A plastic wiping disc on a window robot needs a hub that passes 2 N m, in both directions, from its drive shaft. Take the shaft's end face as datum, with heights pointing away from the glass. The shaft is 8 mm across with two flats 5.5 mm apart, 11.6 mm long, and has an M3 thread in its end. The ABS disc is moulded round the hub between 0 and 9.4 mm, in a boss 19 mm across. A bearing starts at 13.5 mm, and the glass lies 7 mm below the datum. An M3 pan head, 2.4 mm high, must also fit under the hub. The place is wet. The yearly need is 120,000.

On flats this small, 2 N m makes a couple of about 515 N, or some 16 MPa on average and twice that at the edges. ABS would creep under that, so the flats bear on stainless steel. Pressing and sintering gives the blind, flatted socket without broaching, which pays at 120,000 a year.

The socket has 0.1 mm of play and a chamfered mouth. Its 2 mm floor is clamped to the shaft's end by the screw, whose head stays 2.6 mm off the glass. The hub stops 0.3 mm short of the flats' end, so it seats on the floor and nowhere else. Outside, a body of 11.4 mm carries eight lobes, 16 mm over their tips and 5 mm high. They spread the torque into the ABS at about 4 MPa, and plastic above and below them locks the hub lengthwise.

CAD program (build123d, mm):

```python
"""Disc hub. Z = 0 is the glass, so the shaft's end face, the brief's datum, lies at z = 7. The shaft's flats and the end screw bear on steel only; the lobes pass 2 N m to the disc that is moulded round them at 4 MPa."""

from build123d import *

DRAFT = 1
BEARING_BORE = 8
JOURNAL_D = BEARING_BORE + 0.008
SHAFT_Z = 7
DISC_FLATS = 5.5
DISC_FLATS_L = 11.6
HUB_D, HUB_FLOOR, HUB_PLAY, HUB_SCREW_HOLE = 11.4, 2, 0.1, 3.4
HUB_Z, HUB_TOP_Z = SHAFT_Z - HUB_FLOOR, SHAFT_Z + DISC_FLATS_L - 0.3
LOBES, LOBE_D, LOBE_W, LOBE_Z, LOBE_H = 8, 16, 2.4, 9, 5


def turned(*profile):
    """A solid about Z from its half section (r, z)."""
    with BuildPart() as part:
        with BuildSketch(Plane.XZ):
            Polygon(*profile, align=None)
        revolve(axis=Axis.Z)
    return part.part


def bore(at, z0, z1, d):
    return Pos(*at) * turned((0, z0), (d / 2, z0), (d / 2, z1), (0, z1))


def prism(outline, root, tip, draft=DRAFT):
    """An outline drawn from root to tip, narrowing by its draft."""
    with BuildPart() as part:
        with BuildSketch(Plane.XY.offset(root)):
            add(outline)
        extrude(amount=tip - root, dir=(0, 0, 1), taper=draft) if tip > root else extrude(amount=root - tip, dir=(0, 0, -1), taper=draft)
    return part.part


def flatted(d, flats):
    with BuildSketch() as sketch:
        Circle(d / 2)
        Rectangle(d + 1, flats, mode=Mode.INTERSECT)
    return sketch.sketch


def hub_outline():
    with BuildSketch() as sketch:
        Circle(HUB_D / 2)
        with PolarLocations(LOBE_D / 4, LOBES):
            SlotOverall(LOBE_D / 2, LOBE_W)
    return sketch.sketch


def hub_body():
    with BuildPart() as body:
        add(bore((0, 0), HUB_Z, HUB_TOP_Z, HUB_D))
        add(prism(hub_outline(), LOBE_Z, LOBE_Z + LOBE_H, 0))
    return body.part


def hub_socket():
    with BuildPart() as socket:
        add(prism(flatted(JOURNAL_D + HUB_PLAY, DISC_FLATS + HUB_PLAY), SHAFT_Z, HUB_TOP_Z, 0))
        add(prism(flatted(JOURNAL_D + HUB_PLAY + 0.8, DISC_FLATS + HUB_PLAY + 0.8), HUB_TOP_Z, HUB_TOP_Z - 0.4, 45))
    return socket.part


with BuildPart() as hub:
    add(hub_body())
    add(hub_socket(), mode=Mode.SUBTRACT)
    Hole(HUB_SCREW_HOLE / 2)

result = hub.part
```
